A sheet-steel case, 1.2 mm thick, drops over a floor pan and is screwed to it from below. Design the piece that joins each side wall to the screws. There are two per machine, 3,000 a year.

Measure from the wall's inner face and the pan's floor. The screws enter bought M4 spacers, 20 mm long, which stand on the floor 11.8 mm from the wall and 96 mm apart. Their shank needs a 7.1 mm hole and ends flush with your upper face. The pan's own rim stands between the wall and the spacers: 17.5 mm high, from 0.8 to 2.3 mm off the wall. You must pass over it.

People lift the 4.9 kg machine by its top, so each piece carries half the weight, 24 N. The case is coated after you are joined to it.

The job is to reach from a vertical wall, over a rim, to two vertical screws. An angle does this with one bend. It is laser-cut from the same 1.2 mm DC01 as the case: equal sheets spot-weld well, and both take the powder coat together.

Both legs are 20 mm. The upright one gives the electrodes room on the wall. The level one carries the spacers, with its upper face 20 mm above the floor; its underside is then at 18.8 mm and clears the rim by 1.3 mm.

The length of 116 mm leaves 10 mm beyond each hole's centre. Lifting puts 24 N × 11.8 mm = 283 N mm into the level leg. Over 116 × 1.2 mm that averages about 10 MPa, so no ribs are needed. The inside bend radius equals the sheet's thickness.

CAD program (CadQuery, mm):

```python
"""Case bracket.

x runs inward from the wall's inner face, z upward from the level leg's
underside, which is 18.8 mm above the pan's floor.
"""

import cadquery as cq

STANDOFF_D = 7.1
CASE_W = 172
CASE_T = 1.2
CASE_IN = CASE_W / 2 - CASE_T
BRACKET_L = 116
BRACKET_LEG = 20
STANDOFF_X, STANDOFF_PITCH = 73, 96

section = [
    (0, 0),
    (BRACKET_LEG, 0),
    (BRACKET_LEG, CASE_T),
    (CASE_T, CASE_T),
    (CASE_T, BRACKET_LEG),
    (0, BRACKET_LEG),
]

bracket = (
    cq.Workplane("XZ")
    .polyline(section)
    .close()
    .extrude(BRACKET_L / 2, both=True)
    .edges("|Y")
    .edges(cq.selectors.NearestToPointSelector((CASE_T, 0, CASE_T)))
    .fillet(CASE_T)
    .edges("|Y")
    .edges(cq.selectors.NearestToPointSelector((0, 0, 0)))
    .fillet(2 * CASE_T)
)

bracket = (
    bracket.copyWorkplane(cq.Workplane("XY", origin=(CASE_IN - STANDOFF_X, 0, CASE_T)))
    .rarray(1, STANDOFF_PITCH, 1, 2)
    .hole(STANDOFF_D)
)

result = bracket
```
